Inside a sealed drum on a patrol robot's mast, four cameras and four infrared lamps look out through eight ports. Please design the frame that holds all eight, for 60 robots a year.

Heights are from the top of four posts, which stand on a 30 mm radius at 45, 135, 225 and 315 degrees and have M4 threads. Further posts of 7 mm hexagon, 40 mm long, go on above them. They must end just short of a lid at 43 mm, so that its screws draw it down onto the drum.

The ports are 45 degrees apart, the first facing front, with their axes at 22 mm. Their inner rims are 70.5 mm from the centre. Cameras and lamps alternate. Each sits on a 30 × 30 mm board with two screw holes on one diagonal, 22 × 22 mm apart; the cameras are 22 mm long from the board's back, the lamps 20.

All leads run to the middle and down. The parts weigh about 110 g together.

Eight boards at 45° make the frame an octagon. Printed in PA12 it is one piece, with every seat true to the others, and 60 a year don't justify a mould.

The flats lie 46 mm from the centre. A camera then ends at 68, which is 2.5 mm behind its port's rim: close enough that the port cuts little of a wide view. Each flat is 38 mm wide, so a 30 mm board fits with room at its sides.

The walls are 5 mm thick, enough for thread-forming screws in 1.8 mm holes. Behind each board a 20 mm hole lets its lead through to the middle, and a 44 mm hole in the floor takes them all down.

The floor is 2.5 mm thick, with four 4.5 mm holes, and is clamped between the lower and upper posts. The upper posts then end at 42.5 mm, 0.5 short of the lid. The walls end at 41 mm, 2 below the lid, so the lid never presses on the cage.

The model, in FreeCAD:

```python
"""Camera cage. Holds four cameras and four infrared lamps behind the ports. The tops of the lower posts are at z = 65, and the front is -y"""

import math
import FreeCAD as App
import Part
from FreeCAD import Vector

PORT_Z = 87
PORTS = 8
RING_POST_R, CAGE_Z, CAGE_FLOOR, CAGE_R, LID_Z, CAMERA_PITCH = 30, 65, 2.5, 46, 108, 22
CLEAR = {3: 3.4, 4: 4.5, 5: 5.5, 6: 6.6}  # ISO 273
PILOT = {2.2: 1.8, 2.9: 2.4, 3.5: 2.8, 4.8: 4}  # for thread-forming screws
UP = Vector(0, 0, 1)
SIDES = (-1, 1)
OVERCUT = 1  # holes run past both faces of the wall


def polar(r, angle, z=0):
    return Vector(r * math.cos(math.radians(angle)), r * math.sin(math.radians(angle)), z)


def prism(flat_r, z, height):
    corner_r = flat_r / math.cos(math.pi / PORTS)
    points = [polar(corner_r, (k + 0.5) * 360 / PORTS, z) for k in range(PORTS)]
    return Part.Face(Part.makePolygon(points + points[:1])).extrude(UP * height)


def hole(d, depth, origin, way=UP):
    return Part.makeCylinder(d / 2, depth + 2 * OVERCUT, origin + way * OVERCUT, way * -1)


PORT_ANGLES = [270 + k * 360 / PORTS for k in range(PORTS)]
CAMERA_SCREWS = [(side * CAMERA_PITCH / 2, side * CAMERA_PITCH / 2) for side in SIDES]

cage = prism(CAGE_R, CAGE_Z, LID_Z - CAGE_Z - 2)
cage = cage.cut(prism(CAGE_R - 5, CAGE_Z + CAGE_FLOOR, LID_Z - CAGE_Z))

floor_z = CAGE_Z + CAGE_FLOOR
holes = [hole(44, CAGE_FLOOR, Vector(0, 0, floor_z))]
for k in range(4):
    holes.append(hole(CLEAR[4], CAGE_FLOOR, polar(RING_POST_R, 45 + 90 * k, floor_z)))
for angle in PORT_ANGLES:
    centre = polar(CAGE_R, angle, PORT_Z)
    outward = polar(1, angle)
    along = polar(1, angle + 90)
    holes.append(hole(20, 5, centre, outward))
    for x, y in CAMERA_SCREWS:
        holes.append(hole(PILOT[2.2], 5, centre + along * x + UP * y, outward))

result = cage.cut(holes).removeSplitter()
Part.show(result)
```
